Design the axle piece that carries a small plastic wheel and lets a gearmotor turn it. The wheel's load must go into a bush, not into the motor's shaft.

Measure from the bush's outer end face, z outward. The oil-filled bronze bush has a 6 mm bore and runs inward to z -6. The gearbox's boss ends at z -5.6. The motor's 3 mm shaft comes through the bush and ends at z 3.7, with a flat that leaves 2.5 mm. The gearmotor hangs on this shaft, steadied by soft foam tape, and is free to follow the axle by 0.1 mm. The wheel spans z -1.3 to 4.7 and can give up its middle to a diameter of 12 mm.

The axle turns at up to 150 rpm with 0.12 N m at peak. A hard landing puts 126 N across it at z 1.7. The wheel must come off the motor for service. Pipes are dry and dusty. Quantity: 40 a year.

The hub is turned from stainless 303, which cuts and taps well and needs no plating on its fitted journal. Journal, shoulder and bore are made in one chucking, so the wheel runs true to the shaft.

The journal is 5.96 mm across, 0.04 mm under the bush's bore, and 5.5 mm long, so it stops short of the gearbox's boss. The landing load acts 4.4 mm from the middle of the bearing length: 126 x 4.4 / 19.4 = 29 MPa, far below yield.

The bore is 3.02 mm, a close sliding fit on the shaft. The head, 9 mm across and 3.7 mm long, stays inside the wheel, and its shoulder runs against the bush. One M2 hole through the side of the head takes a set screw onto the shaft's flat, which drives the hub and releases it for service. The head is bonded into the wheel with epoxy. The screw, M2 x 6, goes in through a 2.2 mm hole in a spoke, with the tyre off, and its outer end pins the wheel to the hub.

CAD program (CadQuery, mm):

```python
"""Wheel hub. The wheel's own axle: a journal that runs in the bush, and a head inside the wheel; z runs outward from the shoulder, which is drawn 0.1 mm (the end play) outside the bush's end face."""

import cadquery as cq

LEAD_IN = 0.3
BUSH_BORE = 6
HUB_D = 9
HUB_HEAD = 3.7
HUB_BORE = 3.02
JOURNAL_LENGTH = 5.5
JOURNAL_PLAY = 0.04

head = cq.Workplane("XY").circle(HUB_D / 2).extrude(HUB_HEAD)
journal = cq.Workplane("XY").circle((BUSH_BORE - JOURNAL_PLAY) / 2).extrude(-JOURNAL_LENGTH)
hub = (
    head.union(journal)
    .faces(">Z")
    .workplane()
    .hole(HUB_BORE)  # for the motor's shaft, 3 with a flat at 2.5
    .faces("<Z or >Z")
    .edges()
    .chamfer(LEAD_IN)
)
set_screw = cq.Workplane("XZ", origin=(0, 0, HUB_HEAD / 2)).circle(1).extrude(-HUB_D)  # M2, for the set screw

result = hub.cut(set_screw)
```
